Design the lower skin of a drone's right wing panel; 150 a year. x runs outboard from the root, y aft, z up from the plane where it meets the upper skin.

Leading edge, trailing edge and section thickness (mm):
- x 0: -165, 149, 41
- x 170: -153, 145, 39
- x 320: -142, 142, 37
- x 470: -129, 139, 35
- x 650: -111, 136, 32
- x 820: -87, 134, 29
- x 950: -54, 133, 25
- x 1030: -27, 132, 21
- x 1075: -6, 132, 18
- x 1110: 18, 132, 15
- x 1130: 39, 131, 12
- x 1142: 58, 125, 9
- x 1148: 74, 114, 6
- x 1150: 83, 106, 4

Smooth curves between; NACA four-digit thickness, mean line rising 0.19 of the thickness.

It must clear:
- an aileron from x 470.5 to 999.5, hinged at y 82
- two 8 mm bushes at x 320, y -88 and 68
- a 20 mm plug at x 320, y 4
- a servo housing, 48 x 51 mm, centred at x 614, y 41

Air load is 670 Pa at 4 g; the widest bay that the inner supports leave free runs from x 821 to 1002 and from the leading edge to a web at y 69, 181 x 134 mm in its middle. Outdoors in full sun, white.

This is a large, shallow, open shell, about 15 mm deep at the root. Heated sheet drawn into a hollow tool gives it a true outside face, and at 150 a year the tool stays cheap. ASA stands sunlight; white paint keeps it cooler.

I make the wall 1.1 mm. Over the widest free bay, 181 x 134 mm, 670 Pa bulges it about 1.7 mm, taken as a flat plate with held edges, and stresses it about 4 MPa, a tenth of what ASA bears. In level flight the bulge is a quarter of that, about 0.4 mm. The skin then weighs roughly 0.3 kg, so more thickness would cost mass quickly.

A router trims the edge 0.08 mm short of the joint plane, which leaves room for glue, and cuts the openings in the same holding. The skin stops at y = 76.5, 5.5 mm ahead of the aileron's hinge, with 1.5 mm free at each end of the aileron. The bushes get 9 mm holes and the plug 20.8 mm. The servo opening is 48.2 x 51.2 mm, so the housing's neck fills it with 0.1 mm all round.

The model, in build123d:

```python
"""Right lower wing skin. It is drawn as the left one and mirrored at the end, so outboard is -x in the result."""

from bisect import bisect
from functools import cache
from build123d import *

SKIN = 1.1
JOINT = 0.08  # a shell's trimmed edge stays so far short of the joint, for the glue
SEAM = 0.4  # gap round the plug
SLIP = 0.2  # play of the servo housing's neck in its opening, both sides together
ROOT_X, WING_Z = 100, 285
DIHEDRAL, INCIDENCE = 1.5, 1
WING_ROWS = (  # x, leading edge, trailing edge, thickness
    (0, -165, 149, 41), (170, -153, 145, 39), (320, -142, 142, 37), (470, -129, 139, 35), (650, -111, 136, 32),
    (820, -87, 134, 29), (950, -54, 133, 25), (1030, -27, 132, 21), (1075, -6, 132, 18), (1110, 18, 132, 15),
    (1130, 39, 131, 12), (1142, 58, 125, 9), (1148, 74, 114, 6), (1150, 83, 106, 4))
PANEL = WING_ROWS[-1][0]
CAMBER, EDGE = 0.77, 1  # four times the rise of the mean line as a share of the thickness; half thickness of the trailing edge
PLUG_D = 20
AILERON_FROM, AILERON_TO, AILERON_GAP = 470.5, 999.5, 1.5
HINGE_Y = 82
HINGE_Z = 3.5
SHROUD = 5.5  # the skins end so far ahead of the hinge
WELL_FACE = -6.5
COVER_AT, COVER_SIZE = (-12, -41.5), (44, 47)
WELL_NECK = 2  # stands through the wing's lower skin, round the cover
AILERON_LINK_X = 626
AILERON_LINK_TILT = 3.3
BOOM_X = 420
BOOM_SCREWS, BOOM_PLUG_Y = (-88, 68), 4
BUSH_D = 8
BUSH_SUNK = 3
BOOM_SCREW_HOLE = 10
WING = Pos(ROOT_X, 0, WING_Z) * Rot(0, -DIHEDRAL, 0) * Rot(-INCIDENCE, 0, 0)
IN_WING = WING.inverse()
AILERON_LINK = Pos(AILERON_LINK_X, HINGE_Y, HINGE_Z) * Rot(AILERON_LINK_TILT, 0, 0)


@cache
def between(rows, at):
    """The sizes at a place between rows, on smooth curves that never overshoot them; straight on beyond the ends."""
    k = min(max(bisect([row[0] for row in rows], at) - 1, 0), len(rows) - 2)
    steps = [b[0] - a[0] for a, b in zip(rows, rows[1:])]
    h, t, sizes = steps[k], (at - rows[k][0]) / steps[k], []
    for i in range(1, len(rows[0])):
        rates = [(b[i] - a[i]) / step for a, b, step in zip(rows, rows[1:], steps)]
        inner = [3 * (g + j) / ((2 * j + g) / p + (j + 2 * g) / q) if p * q > 0 else 0 for p, q, g, j in zip(rates, rates[1:], steps, steps[1:])]
        slopes = [1.5 * rates[0] - inner[0] / 2, *inner, 1.5 * rates[-1] - inner[-1] / 2]
        a, b, p, q = rows[k][i], rows[k + 1][i], slopes[k] * h, slopes[k + 1] * h
        sizes.append(a + p * t if t < 0 else b + q * (t - 1) if t > 1 else (1 + 2 * t) * (1 - t) ** 2 * a + t * (1 - t) ** 2 * p + t * t * (3 - 2 * t) * b + t * t * (t - 1) * q)
    return sizes


def stations(rows, start, end):
    """Where a loft takes its sections: at the rows, and twice between each two."""
    marks = [start, *(row[0] for row in rows if start + 1 < row[0] < end - 0.5), end]
    return [a + (b - a) * k / 3 for a, b in zip(marks, marks[1:]) for k in range(3)] + [end]


def curve(points):
    return Edge.make_spline(points, parameters=list(range(len(points))))


def closed(*edges):
    """An outline of these edges, each joined to the next by a straight line."""
    gaps = [(a @ 1, b @ 0) for a, b in zip(edges, edges[1:] + edges[:1])]
    return Wire([e for edge, (p, q) in zip(edges, gaps) for e in ([edge, Edge.make_line(p, q)] if (p - q).length > 1e-6 else [edge])])


def naca(s):
    """Half thickness of a four-digit NACA section of thickness 1, at the share s squared of its chord."""
    return 5 * (0.2969 * s - 0.126 * s ** 2 - 0.3516 * s ** 4 + 0.2843 * s ** 6 - 0.1036 * s ** 8)


def wing_point(x, s, side):
    """A point of the wing's upper (side 1) or lower face; s runs from the nose (0) to the trailing edge (1)."""
    front, back, thick = between(WING_ROWS, x)
    u = s * s
    return Vector(x, front + (back - front) * u, side * (thick * naca(s) + EDGE * u) + thick * CAMBER * u * (1 - u))


def normal(surface, at, s, side, step=1e-3):
    along = surface(at + step, s, side) - surface(at - step, s, side)
    return along.cross(surface(at, s + step, side) - surface(at, s - step, side)).normalized() * side


def under(surface, at, s, side, depth):
    """The point of the same section that lies so deep under the surface."""
    if not depth:
        return surface(at, s, side)
    n = normal(surface, at, s, side)
    flat = Vector(0, n.Y, n.Z) if surface is wing_point else Vector(n.X, 0, n.Z)
    return surface(at, s, side) - flat * (depth / flat.dot(flat))


def crossing(value, inside, outside):
    """Where value, positive at inside, falls to zero on the way to outside."""
    for _ in range(18):
        middle = (inside + outside) / 2
        inside, outside = (middle, outside) if value(middle) > 0 else (inside, middle)
    return inside


def wing_line(x, side, depth=0, ends=(0, 1)):
    return [under(wing_point, x, ends[0] + (ends[1] - ends[0]) * k / 16, side, depth) for k in range(17)]


def wing_height(x, y, side, depth=0):
    s = crossing(lambda s: y - under(wing_point, x, s, side, depth).Y, 0.05, 1)
    return under(wing_point, x, s, side, depth).Z


@cache
def wing_half(side, start=0, end=PANEL):
    """All that lies between the chord plane and the wing's upper or lower face."""
    lines = [wing_line(x, side) for x in stations(WING_ROWS, start, end)]
    return Solid.make_loft([closed(curve(p), Edge.make_line((p[-1].X, p[-1].Y, 0), p[0])) for p in lines])


def wing_room(side):
    """The room under a wing skin; it is open at the root and toward the other skin."""
    sections = []
    for x in stations(WING_ROWS, -2, PANEL - 1.5):
        ends = [crossing(lambda s: side * under(wing_point, x, s, side, SKIN).Z + 0.1, 0.55, end) for end in (-0.05, 1.05)]
        sections.append(closed(curve(wing_line(x, side, SKIN, ends))))
    return Solid.make_loft(sections)


def rounded_patch(at, size, radius):
    with BuildSketch() as patch:
        with Locations(at):
            RectangleRounded(*size, radius)
    return patch.sketch


def underside(y):
    """Height of the wing's lower face at the bushes and the plug, in the aircraft's frame, whose z = 0 is the floor."""
    p = IN_WING * Pos(BOOM_X, y, WING_Z)
    return round((WING * Pos(p.position.X, p.position.Y, wing_height(p.position.X, p.position.Y, -1))).position.Z, 1)


BUSH_PLACES = [Pos(BOOM_X, y, underside(y) - BUSH_SUNK) for y in BOOM_SCREWS]
BOOM_PLUG = Pos(BOOM_X, BOOM_PLUG_Y, underside(BOOM_PLUG_Y)) * Rot(0, 0, -90)  # the turn sets the plug's key, and leaves its round hole as it is


def well_opening(grow=0):
    centre = (AILERON_LINK * Pos(*COVER_AT, WELL_FACE)).position
    return rounded_patch((centre.X, centre.Y), [size + 2 * (WELL_NECK + grow) for size in COVER_SIZE], 3 + grow)


def skin_openings(side):
    """What the router cuts out of a wing skin, seen square to the chord plane."""
    with BuildSketch() as cuts:
        with Locations(((AILERON_FROM + AILERON_TO) / 2, HINGE_Y - SHROUD + 40)):
            RectangleRounded(AILERON_TO - AILERON_FROM + 2 * AILERON_GAP, 80, 2)
        for place in BUSH_PLACES:
            p = (IN_WING * place * Pos(0, 0, BUSH_SUNK if side < 0 else 30)).position
            with Locations((p.X, p.Y)):
                Circle((BOOM_SCREW_HOLE if side > 0 else BUSH_D + 1) / 2)
        if side < 0:  # plug and servo
            p = (IN_WING * BOOM_PLUG).position
            with Locations((p.X, p.Y)):
                Circle(PLUG_D / 2 + SEAM)
            add(well_opening(SLIP / 2))
    return cuts.sketch


@cache
def wing_skin(side):
    with BuildPart() as skin:
        add(wing_half(side, JOINT))
        add(wing_room(side), mode=Mode.SUBTRACT)
        split(bisect_by=Plane.XY.offset(side * JOINT), keep=Keep.TOP if side > 0 else Keep.BOTTOM)
        extrude(skin_openings(side), amount=50, both=True, dir=(0, 0, 1), mode=Mode.SUBTRACT)
    return skin.part


part = wing_skin(-1)

with BuildPart() as other:
    add(part.mirror(Plane.YZ))

result = other.part
```
